- Rear wall of a robot's cable box. All plugs from the control cabinet enter here.
- Datum: centre of the box opening, seen from outside.
- Opening: 484 × 192 mm in a flat iron face at least 540 × 252 mm. M6 threads at (±252, ±106), (±84, ±106) and (±252, 0). A rubber gasket lies between.
- Three bulkhead connectors, size 24B: body 34 × 111 mm through the wall, flange 44 × 140 mm outside, M4 screws at 32 × 130 mm. Two of them carry the motors' 400 V power.
- A circuit board, 100 × 60 mm, hangs inside on four self-clinching standoffs for 4.2 mm holes, 90 × 50 mm apart.
- Loads: plugging by hand, and the pull of heavy cables.
- No nuts inside: wires fill the space behind.
- Indoor dust and splashes; 200 a year.

This is a flat closing plate with many cut-outs: S235, laser cut, then drilled, tapped and painted.

**Thickness, 4 mm.** The connector screws need threads in the plate, since nuts are ruled out. M4 at 0.7 mm pitch gets 5.7 turns. The plate also has to press the gasket evenly between screws up to 168 mm apart.

**Outline, 524 × 232 mm.** It overlaps the opening by 20 mm all round, room for the gasket and the ten 6.6 mm screw holes.

**Connectors.** The cut-outs are 35 × 112 mm, 0.5 mm clear of the body on each side. They stand at x = −190, −115 and −40, so 31 mm remains between flanges for fingers and locking levers.

**Board.** Its four holes are centred at (120, 40), on the free half, away from the thick power wires.

**Earth.** The plate is painted and sits on rubber, so without an earth of its own a chafed 400 V wire could make it live under the hand. It therefore has an M6 thread at (200, −60), with a spot 15 mm across masked from paint inside. An M6 × 8 screw and a serrated washer hold a 6 mm² lead there, as thick as the motor wires, which runs to the earthed iron box. About 2 mm of the screw shows outside.

The box's own earth screw already holds the lead from the plugs, and each earth lead needs a screw to itself. The box's designer is therefore asked for a second M6 thread, 12 mm deep and bare of paint, in the inner wall behind (188, 36).

**Edges.** Left sharp from the laser, they could cut the hands that work along them when plugging. Those of the outline and the cut-outs are broken by 0.5 mm on both faces before painting. The holes stay square, since screws and standoffs fill them.

The part in CadQuery (millimetres):

```python
"""Connector panel. The origin is the centre of its inner face, on the gasket, and z points outward.
On the robot y points down, so seen from outside x runs to the left."""

import cadquery as cq

PANEL_WIDTH = 524
PANEL_HEIGHT = 232
PANEL_T = 4
SOCKET_SPOTS = ((-190, 0), (-115, 0), (-40, 0))
BOARD_PITCH = (90, 50)
BOARD_SPOT = (120, 40)
EARTH_SPOT = (200, -60)  # M6, kept free of paint inside for 15 across
PANEL_EDGE = 0.5  # broken before painting, for the hands that plug


def corners_of(x, y):
    return (x, y), (-x, y), (-x, -y), (x, -y)


PANEL_SCREWS = (*corners_of(252, 106), *corners_of(84, 106), (252, 0), (-252, 0))
SOCKET_SCREWS = [(x + dx, y + dy) for x, y in SOCKET_SPOTS for dx, dy in corners_of(16, 65)]
STANDOFF_SPOTS = [(BOARD_SPOT[0] + x, BOARD_SPOT[1] + y) for x, y in corners_of(BOARD_PITCH[0] / 2, BOARD_PITCH[1] / 2)]

# Cut-outs and threads for three heavy connectors of size 24B.
windows = (
    cq.Workplane("XY")
    .pushPoints(SOCKET_SPOTS)
    .rect(35, 112)
    .extrude(PANEL_T)
    .edges("|Z")
    .fillet(1)
)

panel = (
    cq.Workplane("XY")
    .box(PANEL_WIDTH, PANEL_HEIGHT, PANEL_T, centered=(True, True, False))
    .edges("|Z")
    .fillet(4)
    .cut(windows)
    .faces("|Z")
    .edges()
    .chamfer(PANEL_EDGE)
)

result = (
    panel.faces(">Z")
    .workplane(origin=(0, 0, PANEL_T))
    .pushPoints(PANEL_SCREWS)
    .hole(6.6)
    .pushPoints(SOCKET_SCREWS)
    .hole(4)  # M4
    .pushPoints(STANDOFF_SPOTS)
    .hole(4.2)
    .pushPoints([EARTH_SPOT])
    .hole(6)  # M6
)
```
